- Carries the movement of a hand-worked latch slide to a crank, inside a cabinet door.
- Datum: the pin on the slide. The crank's pin is 116 mm away along the slide's travel.
- Both pins are 5 mm shoulders, 3.2 mm long under 8 mm heads. The link must turn freely on them.
- Stroke 14 mm. The crank's arm is 29 mm, so its pin also moves about 3.6 mm sideways.
- The crank lies flat beneath the link at one end, a pad on the slide at the other, both at the same level.
- Push and pull of a finger only.
- Indoors, out of sight.
- 2,000 a year.

Both pins seat at one level, so the link is a flat strip with two holes. The force is a finger's; stiffness and fit on the pins matter more than strength. I use 2.66 mm steel, which leaves 0.5 mm of end play under the 3.2 mm shoulders. The strip is 16 mm wide, enough to cover the 8 mm heads and keep over 5 mm of metal beside each hole.

The holes are 5.4 mm, 116 mm apart. The 0.4 mm of play keeps the link free as it swings by less than 2° with the crank. One end is rounded to 6 mm, the other has corners of 2 mm.

Laser cutting gives outline and holes in one pass, with nothing to bend. Tumbling takes off the burr, so that it slides on the crank, and powder coat protects it. The holes and the faces round them are masked: 0.07 mm of coat there would take 0.14 mm off the play on the pins, and as much off the end play.

The model, in FreeCAD:

```python
"""Latch link."""

import FreeCAD as App
import Part
from FreeCAD import Vector

GA12 = 2.66
PIVOT_PLAY = 0.4
LATCH_Y = 4
FIXING_Y = 46
ROD_EYE = 6
CRANK_Y = -158
LINK_Y = LATCH_Y - FIXING_Y
LINK_W = 16
LINK_PIN = 5


def upright_edges(shape, y):
    """The edges along z at the given y."""
    return [e for e in shape.Edges if abs(e.Length - GA12) < 1e-6 and abs(e.CenterOfMass.y - y) < 1e-6]


length, r = LINK_Y - CRANK_Y, LINK_W / 2
link = Part.makeBox(LINK_W, length + r + ROD_EYE, GA12, Vector(-r, -length - r, 0))
link = link.makeFillet(2, upright_edges(link, -length - r))
link = link.makeFillet(ROD_EYE, upright_edges(link, ROD_EYE))
for y in (0, -length):
    link = link.cut(Part.makeCylinder((LINK_PIN + PIVOT_PLAY) / 2, GA12, Vector(0, y, 0)))

result = link
Part.show(result)
```
